Wanted: the first reduction gear after a servo's motor, 100,000 a year. It turns on a fixed 1.5 mm steel pin at up to 2,735 rpm, greased, in damp air. Heights in mm on its axis.
- It rests on a pad 4.2 across at z −0.05. The deck round the pad is at z −0.25.
- The motor's pinion, 9.0 away, has 9 teeth, module 0.3, 20°, shift +0.5, z −0.85 to 1.15. Ratio 5.67.
- It drives a wheel 9.0 away: 40 teeth, module 0.375, 20°, shift −0.5, z 1.35 to 2.85. Ratio 5.
- Backlash is 0.05 in both meshes.
- Another gear turns above z 3.15.
- The room round it is 16.2 across. A fixed post overhangs its edge above z 1.45, from 7.4 out.
- The pin is pushed in from above, through the gear.
- It delivers 0.012 N m for short times.

Height is scarce here: two meshes have to fit into 3.2 mm. The 51-tooth wheel is 1 mm thick, so it passes under the fixed post, and the 8-tooth pinion rises from it to 3.1 mm.

I mould both in acetal. Nylon would be tough enough, but in damp air it grows about 0.7%, or 0.055 mm on this wheel's radius. That takes 2 × 0.055 × tan 20° = 0.04 mm of the 0.05 mm backlash.

The pinion's load is small, 0.012 / 0.0015 = 8 N. Its profile is shifted outward by half a module, which strengthens the roots of so few teeth and leaves 0.45 mm of rim round the pin.

The bore is 1.53 mm, with a 0.15 mm lead-in at the top where the pin enters. Only 0.25 mm lies between wheel and deck, so the gate's scar stands in a well 0.3 mm deep, outside the pad.

CAD program (CadQuery, mm):

```python
"""First gear."""

import math
import cadquery as cq

STAGE_1 = (0.3, 9, 51, 0.5, 20, 0.85, 0.05)  # the first two stages are fast and lightly loaded, and run free
STAGE_2 = (0.375, 8, 40, 0.5, 20, 0.85, 0.05)  # few, stout teeth, which acetal fills round the pin
PIN_D = 1.5
GEAR_BORE = PIN_D + 0.03  # greased running fit
FIRST_FACE = 1
FIRST_H = 3.1
BORE_LEAD = 0.15
GATE_WELL_D = 1.8
GATE_WELL_DEPTH = 0.3
FIRST_GATE_R = 3.4


def polar(radius, angle):
    return radius * math.cos(angle), radius * math.sin(angle)


def toothed(z, module, teeth, shift, pressure_angle, addendum, backlash, phase):
    """Involute spur gear with rounded roots, at height z; a tooth stands at phase (in pitches) from +x."""
    alpha = math.radians(pressure_angle)
    pitch_r = module * teeth / 2
    base_r = pitch_r * math.cos(alpha)
    tip_r = pitch_r + module * (addendum + shift)
    root_r = pitch_r - module * (1.25 - shift)
    form_r = max(base_r, root_r + 0.3 * module)
    half_at_base = (math.pi / 2 + 2 * shift * math.tan(alpha) - backlash / 2 / module) / teeth + math.tan(alpha) - alpha
    first, last = (math.sqrt((r / base_r) ** 2 - 1) for r in (form_r, tip_r))
    rolls = [math.sqrt(first**2 + (last**2 - first**2) * k / 5) for k in range(6)]
    flank = [(base_r * math.hypot(1, t), half_at_base - t + math.atan(t)) for t in rolls]
    step = 2 * math.pi / teeth
    outline = cq.Workplane("XY", origin=(0, 0, z))
    for k in range(teeth):
        middle = (phase + k) * step
        rising = [polar(r, middle - half) for r, half in flank]
        falling = [polar(r, middle + half) for r, half in reversed(flank)]
        outline = (
            outline.spline(rising)
            .threePointArc(polar(tip_r, middle), falling[0])
            .spline(falling)
            .threePointArc(polar(root_r, middle + step / 2), polar(form_r, middle + step - flank[0][1]))
        )
    return outline.close()


def wheel(z, stage):
    module, _, teeth, shift, pressure_angle, _, backlash = stage
    return toothed(z, module, teeth, -shift, pressure_angle, 1, backlash, 0)


def pinion(z, stage, phase=0):
    module, teeth, _, shift, pressure_angle, addendum, backlash = stage
    return toothed(z, module, teeth, shift, pressure_angle, addendum, backlash, phase)


def gate_well(radius):
    """The well in a wheel's underside that its gate's scar stands in."""
    return cq.Workplane(
        obj=cq.Solid.makeCone(
            GATE_WELL_D / 2, (GATE_WELL_D - GATE_WELL_DEPTH) / 2, GATE_WELL_DEPTH, pnt=cq.Vector(radius, 0, 0)
        )
    )


result = (
    wheel(0, STAGE_1)
    .extrude(FIRST_FACE)
    .union(pinion(FIRST_FACE, STAGE_2, 0.5).extrude(FIRST_H - FIRST_FACE))
    .faces(">Z")
    .workplane(origin=(0, 0, FIRST_H))
    .cskHole(GEAR_BORE, GEAR_BORE + 2 * BORE_LEAD, 90)  # the pin enters from above
    .cut(gate_well(FIRST_GATE_R))
)
```
